Battery cells with bare metal cans stand one behind the other in a crawler's pack. Neighbouring cans must never touch.

- Cells: 70 mm wide, 27 mm thick and 94 mm high, in two rows side by side. Each row holds 17 cells, at a pitch of 28 mm.
- The rows' centrelines are 78 mm apart, and the gaps of both rows line up.
- A locating frame, 2 mm high, surrounds the cells' feet, with a rib between the rows.
- Foam at the ends of the rows keeps the stack pressed.
- Copper links cross from cell to cell above the cans; nothing may stand up under them.
- Vibration, and heat from a faulty cell.
- There are 16 gaps, in 120 packs a year.

The pitch leaves 1 mm between cells, and that sets the thickness. The material is rigid muscovite mica sheet, which insulates, does not carry a flame from a faulty cell and stands about 500 °C. V0 polycarbonate would meet the first two, but not that cell's heat: it softens at about 145 °C, and a lithium cell in thermal runaway passes 200 °C, so the pressed stack could squeeze the sheet thin until the cans touch.

Since the gaps of both rows line up, one piece spans them both. It is 148 mm wide, the rows' full width, so a pack needs 16 pieces and not 32, and each piece ties the rows in step.

The height is 92 mm. The separator stands on the frame's 2 mm rib and ends level with the tops of the cans, below the copper links. The pressed stack clamps it, so it needs no glue, tabs or holes. Its corners are rounded by 3 mm.

At 1,920 a year, a plain outline in thin sheet suits a steel-rule die, which cuts each piece in one stroke.

CAD program (FreeCAD, mm):

```python
"""Cell separator."""

import FreeCAD as App
import Part
from FreeCAD import Vector

cell_size = (70, 27, 94)
separator_t = 1  # rigid muscovite mica sheet
cell_x = 39
liner_t = 2
pad_r = 3
cells_wide = 2 * cell_x + cell_size[0]

width = cell_size[2] - liner_t
separator = Part.makeBox(width, cells_wide, separator_t, Vector(-width / 2, -cells_wide / 2, 0))
corner_edges = [e for e in separator.Edges if abs(e.BoundBox.ZLength - separator_t) < 0.01]
separator = separator.makeFillet(pad_r, corner_edges)

result = separator
Part.show(result)
```
